- Front frame of a server drive tray: joins two rails, houses lever and latch, passes cooling air. 300,000 a year; 5 to 45 °C; UL 94 V-0.
- Datum: x rearwards, y from mid-thickness, z from mid-width. Neighbouring trays' mid-gap: y = ±8.
- Rail tabs: x = 11.6, with a 0.1 shield in front. Their bosses taper from 5.3 to 4.2 and end at x 4.3, z 21.8 and x 6.3, z -27.6, under 5.7 screw heads. The lower rail's two prongs, from y ±4.6 outwards, carry the frame; their face falls from z -35.1 at the tab to z -35.3 at x 2.4.
- Lever: back at x -0.3 when shut, 10.8 wide inside; pivot x 4.2, z 32.2, between ears from z 29.6, 9.9 apart at the tab. A 4.1 coil sits on the pivot.
- Catch: 11 wide, on a 2.0 pin at x 5.6, z -13.6; 3.0 spring behind it at z -21.9.
- Button: 11.3 x 9.9 over 1.4 square runners on its corners, centre z -25.6, stroke 2.3. A barb on each side, 3.6 high, lies at x 6 to 8 when released and reaches y ±6.3.
- Shield fingers: six a side, 5 wide, pitch 10, tips at x 1.7, y ±6.3.
- Lenses: 3 x 2.2 at y ±2.3, z -34.3.
- 50 N on lever or button.

Everything meets in this piece, so it is one moulding in PC-ABS V0, with slides for the side openings. It is a channel 14 mm thick, with side walls of 1.15 to 1.3 mm and a vented floor of 1.2 mm.

The two sockets stand 0.05 mm proud of the rails' bosses. The screw heads seat on metal and only nip the plastic, so creep cannot loosen the frame.

The walls' front edges fall back 0.3 mm towards the pivot. The shut lever then stops at its far end and cannot bind near the hinge. The finger slots are 1.3 mm wide and start 1.2 mm or more behind that edge, which keeps a full wall in front of them.

A cup on an arm holds the lever spring's coil in line until the pin goes through. The catch spring's hole is open to the rear, for loading from behind. The two light windows are funnels, to guide the lenses in.

The part in FreeCAD (millimetres):

```python
"""Bezel."""

import math

import FreeCAD as App
import Part
from FreeCAD import Vector

DRAFT, CAST_DRAFT, SHUT_DRAFT, FILLET = 0.6, 1.5, 3, 0.4
RAIL_Z = 35.1
RAIL_H = 3
TAB_X = 11.6
PRONG_FALL = 0.2
EAR_Y = 4.95
EAR_DROP = 5.5
BOSS_D, BOSS_TIP = 5.3, 4.2  # each boss passes through the bezel, and its screw's head seats on the metal
SCREWS = ((4.3, 21.8), (6.3, -27.6))  # x and z of each head's seat
BOW_RISE = 1.2
BEZEL_Y, WALL, FRONT, BACK = 7, 1.2, -0.3, 11.5
FLOOR, WALL_TOP, POST_TOP, KNEE_Z = BACK - WALL, RAIL_Z - EAR_DROP, RAIL_Z - 0.2, -12.8
WALL_FALL = 0.3  # the walls fall back towards the hinge, so that the shut lever stops at its far end and cannot bind
HOOD_X, HOOD_Z, POCKET_X, NOSE_R = -4.4, -17.6, -2.5, 2
BUTTON_Z, POCKET_H = -25.6, 10
POCKET_TOP, POCKET_LOW, CHANNEL_HALF = BUTTON_Z + POCKET_H / 2, BUTTON_Z - POCKET_H / 2, BEZEL_Y - WALL - 0.1
CHIN_X, CHIN_BACK, CHIN_Z, NECK_Y = -4, 2.2, -37, 5.7
LENS_Y, LENS_Z, LENS_W, LENS_H = 2.3, -34.3, 3, 2.2
SLOT_SPAN = (FRONT + WALL_FALL + WALL, 2.5)
SOCKET_WALL, NIP = 0.9, 0.05  # the sockets stand proud of the bosses
CUP_Y, CUP_R, CUP_LIP = 1.5, 2.2, 1  # a cup holds the lever spring's coil in line for the pin
VENTS = ((HOOD_Z, -8.6), (-7.4, -0.6), (0.6, 7.4), (8.6, 16.5))
FINGERS, FINGER_PITCH, FINGER_W = 6, 10, 5
PIVOT = (4.2, 32.2)
HOOK_Z = -13.6
CATCH_PIVOT = (5.6, HOOK_Z)
AXLE_D = 2  # ISO 8742: the hub's bore has the pin's size, and only the ridges grip; the pin turns in the bezel
SPRING_Z = -21.9
SPRING_D = 3
STROKE = 2.3
BARB_L = 2
BARB_H = 3.6
BARB_X = FLOOR - STROKE - BARB_L  # pressed, the button's legs stand on the bezel's floor
GUIDE_W = 1.4
LIFT = RAIL_Z + RAIL_H + BOW_RISE


def spread(count, pitch):
    return [(i - (count - 1) / 2) * pitch for i in range(count)]


def block(x0, x1, y0, y1, z0, z1):
    """A block between three pairs of faces."""
    return Part.makeBox(x1 - x0, y1 - y0, z1 - z0, Vector(x0, y0, z0))


def prism(points):
    """Extrudes a profile, given in x and z, over the bezel's width."""
    outline = [Vector(x, -BEZEL_Y, z) for x, z in points]
    return Part.Face(Part.makePolygon(outline + outline[:1])).extrude(Vector(0, 2 * BEZEL_Y, 0))


def section(x, y0, y1, z0, z1, r=0):
    """A rectangular wire across x, with rounded corners if r is given."""
    if not r:
        corners = [Vector(x, y0, z0), Vector(x, y1, z0), Vector(x, y1, z1), Vector(x, y0, z1)]
        return Part.makePolygon(corners + corners[:1])
    arcs = []
    for i, (y, z) in enumerate(((y1 - r, z1 - r), (y0 + r, z1 - r), (y0 + r, z0 + r), (y1 - r, z0 + r))):
        angles = [(i + step) * math.pi / 2 for step in (0, 0.5, 1)]
        arcs.append(Part.Arc(*[Vector(x, y + r * math.cos(a), z + r * math.sin(a)) for a in angles]).toShape())
    edges = []
    for arc, following in zip(arcs, arcs[1:] + arcs[:1]):
        edges += [arc, Part.makeLine(arc.Vertexes[-1].Point, following.Vertexes[0].Point)]
    return Part.Wire(edges)


def drafted(x, length, y0, y1, z0, z1, taper, r=0):
    """A block along x with drafted sides, from its section at x; a positive taper narrows it."""
    grow = -abs(length) * math.tan(math.radians(taper))
    near = section(x, y0, y1, z0, z1, r)
    far = section(x + length, y0 - grow, y1 + grow, z0 - grow, z1 + grow, r + grow if r else 0)
    return Part.makeLoft([near, far], True, True)


def boss(x, z, play=0):
    """A rail's tapered boss, from the tab to its screw's seat at x."""
    return Part.makeCone(BOSS_TIP / 2 + play, BOSS_D / 2 + play, TAB_X - x, Vector(x, 0, z), Vector(1, 0, 0))


def bezel_channel():
    """The lever's channel and the button's pocket, open to the front."""
    depth = HOOD_X - FLOOR
    rooms = []
    for z0, z1 in ((HOOD_Z + 0.15, RAIL_Z + 1), (POCKET_LOW, POCKET_TOP)):
        room = drafted(FLOOR, depth, -CHANNEL_HALF, CHANNEL_HALF, z0, z1, -DRAFT)
        edges = [e for e in room.Edges if e.BoundBox.XMin > FLOOR - 0.1 and e.BoundBox.ZLength > 1]
        rooms.append(room.makeFillet(FILLET, edges))
    return rooms[0].fuse(rooms[1])


def bezel_hollow():
    """The rooms that open to the rear: behind the hood, round the rails' bosses, the catch spring and the light pipes."""
    depth = HOOD_X - BACK
    room = prism([
        (HOOD_X + WALL, HOOD_Z + 0.2), (HOOD_X + WALL, HOOD_Z - 0.6), (POCKET_X + 2, POCKET_TOP), (BACK, POCKET_TOP), (BACK, HOOD_Z + 0.2),
    ]).common(drafted(BACK, depth, WALL - BEZEL_Y, BEZEL_Y - WALL, -RAIL_Z, RAIL_Z, DRAFT))
    # a ledge stays on each wall, and guides the button's top runner
    for y0, y1 in ((CHANNEL_HALF - GUIDE_W, BEZEL_Y), (-BEZEL_Y, GUIDE_W - CHANNEL_HALF)):
        room = room.cut(drafted(BACK, depth, y0, y1, POCKET_TOP - 1, POCKET_TOP + WALL, -DRAFT))
    for x, z in SCREWS:
        room = room.fuse(boss(x - NIP, z, 0.1))
    spring_r = SPRING_D / 2 + 0.15
    spring = Part.makeCone(
        spring_r, spring_r + WALL * math.tan(math.radians(SHUT_DRAFT)), WALL, Vector(FLOOR, 0, SPRING_Z), Vector(1, 0, 0)
    )
    room = room.fuse(spring)
    room = room.fuse(
        drafted(CHIN_X + WALL, BACK - CHIN_X - WALL, WALL - NECK_Y, NECK_Y - WALL, CHIN_Z + WALL, POCKET_LOW - WALL - 0.1, -DRAFT, FILLET)
    )
    w, h = LENS_W / 2 + 0.1, LENS_H / 2 + 0.1
    for y in (LENS_Y, -LENS_Y):  # the windows are funnels for the lenses
        room = room.fuse(drafted(CHIN_X, WALL, y - w, y + w, LENS_Z - h, LENS_Z + h, -10))
    return room


channel, hollow, vent = bezel_channel(), bezel_hollow(), CHANNEL_HALF - FILLET

bezel = prism([
    (CHIN_X, CHIN_Z + 0.1), (CHIN_BACK, CHIN_Z), (CHIN_BACK, -RAIL_Z - PRONG_FALL), (BACK, -RAIL_Z), (BACK, POST_TOP), (FLOOR, POST_TOP),
    (FLOOR, WALL_TOP), (FRONT + WALL_FALL, WALL_TOP), (FRONT, KNEE_Z), (HOOD_X, HOOD_Z), (HOOD_X, HOOD_Z - 1.2), (POCKET_X, POCKET_TOP),
    (POCKET_X, POCKET_LOW - 0.2), (CHIN_X, POCKET_LOW - 0.5),
])
bezel = bezel.makeFillet(0.6, [e for e in bezel.Edges if e.BoundBox.YLength > 1 and e.BoundBox.XMax < CHIN_X + 0.1])

# the nose is rounded, the back edges are broken for the shield
outline = block(HOOD_X, BACK, -BEZEL_Y, BEZEL_Y, -LIFT, LIFT)
outline = outline.makeFillet(NOSE_R, [e for e in outline.Edges if e.BoundBox.ZLength > 1 and e.BoundBox.XMax < HOOD_X + 0.1])
outline = outline.makeChamfer(0.4, [e for e in outline.Edges if e.BoundBox.ZLength > 1 and e.BoundBox.XMin > BACK - 0.1])
bezel = bezel.common(outline).cut(channel)

for x, z in SCREWS:  # sockets for the rails' bosses
    socket_r, length = BOSS_D / 2 + 0.1 + SOCKET_WALL, FLOOR - x + NIP
    socket = Part.makeCone(
        socket_r, socket_r - length * math.tan(math.radians(CAST_DRAFT)), length, Vector(FLOOR, 0, z), Vector(-1, 0, 0)
    )
    bezel = bezel.fuse(socket)
bezel = bezel.cut(hollow)

# the lever spring's cup, on an arm
px, seat = PIVOT[0], PIVOT[1] - CUP_R
cup = (
    drafted(FLOOR, px - CUP_R - 0.8 - FLOOR, -CUP_Y, CUP_Y, seat - WALL, seat + CUP_LIP, DRAFT)
    .cut(block(px + CUP_R + 0.8, FLOOR, -CUP_Y, CUP_Y, seat, seat + CUP_LIP))
    .cut(Part.makeCylinder(CUP_R, 2 * CUP_Y, Vector(px, -CUP_Y, PIVOT[1]), Vector(0, 1, 0)))
)
bezel = bezel.fuse(cup)

for z0, z1 in VENTS:
    bezel = bezel.cut(block(FLOOR, BACK, -vent, vent, z0, z1))

for y in (-BEZEL_Y, BEZEL_Y):
    # the neck
    depth = BEZEL_Y - NECK_Y
    bezel = bezel.cut(block(CHIN_BACK, BACK, y - depth, y + depth, CHIN_Z, POCKET_LOW - WALL))
    # room for the ears to pass
    depth = BEZEL_Y - EAR_Y + 0.1
    bezel = bezel.cut(block(FLOOR, BACK, y - depth, y + depth, WALL_TOP, RAIL_Z))
    # slots for the shield's fingers and the button's barbs, and the catch pin's bearings
    depth = WALL + 0.1 + FILLET
    for z in spread(FINGERS, FINGER_PITCH):
        bezel = bezel.cut(block(*SLOT_SPAN, y - depth, y + depth, z - FINGER_W / 2 - 0.2, z + FINGER_W / 2 + 0.2))
    bezel = bezel.cut(block(BARB_X, FLOOR, y - depth, y + depth, BUTTON_Z - BARB_H / 2 - 0.25, BUTTON_Z + BARB_H / 2 + 0.25))
    bezel = bezel.cut(
        Part.makeCylinder(AXLE_D / 2 + 0.1, 2 * depth, Vector(CATCH_PIVOT[0], y - depth, CATCH_PIVOT[1]), Vector(0, 1, 0))
    )

result = bezel.removeSplitter()
Part.show(result)
```
